Subject: retainer for twelve pipette pistons.

The pistons hang by their heads in pockets on the underside of an aluminium bar, 104 × 6.35 mm. This part closes the pockets from below and presses a small O-ring up against each head.

Positions along the bar, from its middle:
- 0: a 3 mm stem passes through, fixed in the bar.
- ±4.5 to ±49.5 mm, every 9 mm: pistons, 1 mm across. Each must be able to shift 0.15 mm sideways. Its ring has 1.02 mm cord on a 1.76 mm centre line and pushes down with about 3.6 N (estimate).
- ±9, ±27, ±45 mm: M2 threads in the bar, for screws 4 mm long that need 3 mm of thread.

The rings' squeeze is 0.22 mm and should not vary by more than a tenth. The part moves with the bar in a room 105 × 7.2 mm, and its middle lands on the frame as the lower stop. There is sample vapour. 5,000 a year.

A flat strip does the whole job, so it is blanked from 304 stainless sheet, which resists the vapour. A compound die cuts outline and holes together and keeps the holes in line with the pistons.

The piston holes are 1.5 mm. Holes of 1.3 mm would give the 0.15 mm of float on each side only while the strip sits dead centre. The screw holes let the strip sit 0.1 mm off, which would leave a piston 0.05 mm on one side: too little. Holes of 1.5 mm leave it 0.25 - 0.1 = 0.15 mm. Their edges lie 0.13 mm inside the ring's 1.76 mm centre line, or 0.03 mm where the strip is off centre.

Thickness is 0.8 mm. Between screws 18 mm apart, two rings bend the strip by about 0.012 mm, within a tenth of their 0.22 mm squeeze. The weakest section is beside the stem's hole, where 3.05 mm of width remains: 3.6 × 4.5 / 0.325 mm³ = 50 MPa. The screws keep 3.2 mm in the bar.

The stem's hole is 3.3 mm and the screw holes 2.2 mm, both with clearance, so the strip never pulls on the stem. The outline matches the bar at 104 × 6.35 mm, with 1 mm corners. Steel also suits the middle, which strikes the frame at the lower stop.

The model, in FreeCAD:

```python
"""Piston strip. Closes the bar's pockets and squeezes the rings in them"""

import FreeCAD as App
import Part
from FreeCAD import Vector

CHANNELS = 12
PITCH = 9
ROW = [(i - (CHANNELS - 1) / 2) * PITCH for i in range(CHANNELS)]
BAR_L = 104
BAR_W = 6.35
STRIP_T = 0.8
BAR_SCREWS = [k * PITCH for k in range(-5, 6, 2)]
STEM_D = 3
STRIP_HOLES = [(0, STEM_D + 0.3), *[(y, 1.5) for y in ROW], *[(y, 2.2) for y in BAR_SCREWS]]

strip = Part.makeBox(BAR_W, BAR_L, STRIP_T, Vector(-BAR_W / 2, -BAR_L / 2, 0))
strip = strip.makeFillet(1, [e for e in strip.Edges if e.BoundBox.ZLength > STRIP_T / 2])
holes = [Part.makeCylinder(d / 2, STRIP_T + 2, Vector(0, y, -1)) for y, d in STRIP_HOLES]

result = strip.cut(holes)
Part.show(result)
```
